- Hook-on point at the rim of a large gripper frame, for moving spare parts and tools of up to 1 t round the bay when no ring is carried.
- It stands out from the vertical outer face of a ring of box section, 150 mm high with 6 mm walls, at radius 2,400 mm.
- It takes a 9.5 t dee shackle that the workshop already has: pin 36 mm, jaw 58 mm wide, eyes 72 mm across. The shackle hangs down and must swing clear of the ring.
- Load: 10 kN, straight down.
- Indoors, above hot rings at other times.
- Two a year.

The shackle sets most of the sizes. Its pin stands 55 mm out from the ring, so the 36 mm radius of its eyes clears the ring by 19 mm. The hole is 38 mm, 2 mm over the pin. A thickness of 30 mm leaves 14 mm each side in the jaw, enough to swing but not to hang far off centre.

The lug is 100 mm high and ends in a 50 mm radius about the hole, which leaves 31 mm of metal round it. At the ring it bends with 10,000 × 55 / 50,000 mm³ = 11 N/mm². The lug is therefore far stronger than its load. Its height matters more for the ring's 6 mm wall, because it spreads the moment over 100 of the 150 mm.

It is laser-cut from S355 plate and welded on upright, in line with the pull.

This point is for 1 t only, but the shackle on it is rated at 9.5 t, and without a mark it would invite a load of 9.5 times the limit. "Max. 1 t" is therefore painted on the ring beside the lug, in black letters 50 mm high, once the lug is welded on and the ring has its silver coat. The letters start 150 mm from the lug, where the shackle and its pin don't hide them, and are in the same kind of paint as the ring, to stand the same heat. Nothing is hung from the lug before they are on.

The model, in FreeCAD:

```python
"""Lifting lug, drawn lying flat: x points out from the ring's outer face, y up from the middle of its height, and z through the thickness."""

import FreeCAD as App
import Part
from FreeCAD import Vector

LUG_T = 30
LUG_R = 55
LUG_REACH = 55
SHACKLE_PIN = 36  # the shackle is rated at 9.5 t, the lug's point at 1 t: "Max. 1 t" is painted on the ring beside it

r = LUG_R - 5
outline = Part.Wire([
    Part.LineSegment(Vector(0, r, 0), Vector(0, -r, 0)).toShape(),
    Part.LineSegment(Vector(0, -r, 0), Vector(LUG_REACH, -r, 0)).toShape(),
    Part.Arc(Vector(LUG_REACH, -r, 0), Vector(LUG_REACH + r, 0, 0), Vector(LUG_REACH, r, 0)).toShape(),
    Part.LineSegment(Vector(LUG_REACH, r, 0), Vector(0, r, 0)).toShape(),
])
lug = Part.Face(outline).extrude(Vector(0, 0, LUG_T))
hole = Part.makeCylinder((SHACKLE_PIN + 2) / 2, LUG_T + 2, Vector(LUG_REACH, 0, -1))

result = lug.cut(hole)
Part.show(result)
```
